- Carries rotor and propeller of an oil-filled underwater thruster.
- Datum: inner face of the front bearing pair, positive toward the propeller, in mm.
- Front: two ball bearings 17 x 35 x 10, from 0 to 20, held by a circlip 17 x 1. Rear: one more, from -164 to -154.
- Rotor: bonded on, bore 20.06, from -144 to -15.
- A shaft seal for 17 mm runs at 64 to 71, and a sea-water bush of 17.1 mm bore at 82 to 94.
- Propeller: bore 14, seated at 100, hub end at 140. It has a cross slot 4.1 wide for a drive pin at 108. An M5 screw through its nose cone reaches back to 126.
- Peak torque 14 N m at 600 rpm; thrust up to 0.65 kN either way.
- Oil behind the seal, sea water in front.
- Eight a year.

One end runs in sea water and the other in oil, so the whole shaft is stainless 316, turned from bar, 304 mm long.

It is thickest in the middle: 20 mm under the rotor, 17 mm at bearings, seal and bush. The two steps are the bearings' shoulders. Thrust one way goes into the front shoulder, and the other way into a circlip groove, 16.2 mm across, just past the pair, on the propeller's side. Every bearing slides on from its own end, and none has to pass the rotor's seat.

The propeller sits on 14 mm against a small shoulder. A 4 mm cross hole takes the drive pin and is the weakest section: 14 N m over about 404 mm³ gives 35 MPa in shear, against some 118 MPa at yield. The pin sees 1 kN at each side, 80 MPa.

The shaft ends 2 mm inside the hub, so the M5 screw clamps the propeller and not the shaft's end. The screw's hole is 17 mm deep and stops well short of the pin.

The part in build123d (millimetres):

```python
"""Thruster shaft. z runs toward the propeller; the brief's datum, the inner face of the front bearing pair, lies at z = 76."""

import math
from build123d import *

SHAFT_D = 17
ROTOR_SEAT = 20
PROP_SEAT = 14
BEARING_W = 10
FRONT_SEAT = 76
REAR_SEAT = -78
HUB_SEAT = 176
HUB_END = 216
DRIVE_PIN_Z = 184
X = Vector(1, 0, 0)
Z = Vector(0, 0, 1)
BASE, CUT = (Align.CENTER, Align.CENTER, Align.MIN), Mode.SUBTRACT


def at(origin, z=Z, x=None):
    return Location(Plane(origin, x_dir=x, z_dir=z))


def outline(corners, plane=Plane.XY):
    """A sketch through corners (u, v), or (u, v, radius) where they are rounded."""
    points, ends = [Vector(*c[:2]) for c in corners], []
    for k, corner in enumerate(corners):
        here, r = points[k], corner[2] if len(corner) > 2 else 0
        back, on = (points[k - 1] - here).normalized(), (points[(k + 1) % len(points)] - here).normalized()
        half = math.radians(back.get_angle(on)) / 2
        reach = r / math.tan(half)
        ends.append((here + back * reach, here + (back + on).normalized() * (r / math.sin(half) - r), here + on * reach) if r else (here, None, here))
    with BuildSketch(plane) as sketch:
        with BuildLine():
            for k, (start, middle, end) in enumerate(ends):
                if (start - ends[k - 1][2]).length > 1e-6:
                    Line(ends[k - 1][2], start)
                if middle is not None:
                    ThreePointArc(start, middle, end)
        make_face()
    return sketch.sketch


def turned(profile, mode=Mode.ADD, plane=Plane.XY):
    """Revolves the corners (r, z) about the plane's z."""
    revolve(outline(profile, Plane(plane.origin, x_dir=plane.x_dir, z_dir=-plane.y_dir)), Axis(plane.origin, plane.z_dir), mode=mode)


def groove(r, root, z, width):
    """The four corners of a groove round z, in rising order."""
    return [(r, z - width / 2), (root, z - width / 2), (root, z + width / 2), (r, z + width / 2)]


def rods(d, length, points, way=Z, mode=Mode.ADD):
    with Locations(*[at(p, way) for p in points]):
        Cylinder(d / 2, length, align=BASE, mode=mode)


def holes(d, depth, points, way=Z):
    rods(d, depth, points, way, CUT)


BEARING_END = FRONT_SEAT + 2 * BEARING_W

r, seat, prop, end = SHAFT_D / 2, ROTOR_SEAT / 2, PROP_SEAT / 2 - 0.02, HUB_END - 2
with BuildPart() as shaft:
    turned([(0, REAR_SEAT - 12), (r - 0.8, REAR_SEAT - 12), (r, REAR_SEAT - 11), (r, REAR_SEAT), (seat, REAR_SEAT), (seat, FRONT_SEAT), (r, FRONT_SEAT), *groove(r, 8.1, BEARING_END + 0.55, 1.1),
            (r, HUB_SEAT - 2), (r - 0.6, HUB_SEAT), (prop, HUB_SEAT), (prop, end - 0.6), (prop - 0.6, end), (2.5, end), (2.5, end - 17), (0, end - 17)])
    holes(4, PROP_SEAT, [(-PROP_SEAT / 2, 0, DRIVE_PIN_Z)], X)

result = shaft.part
```
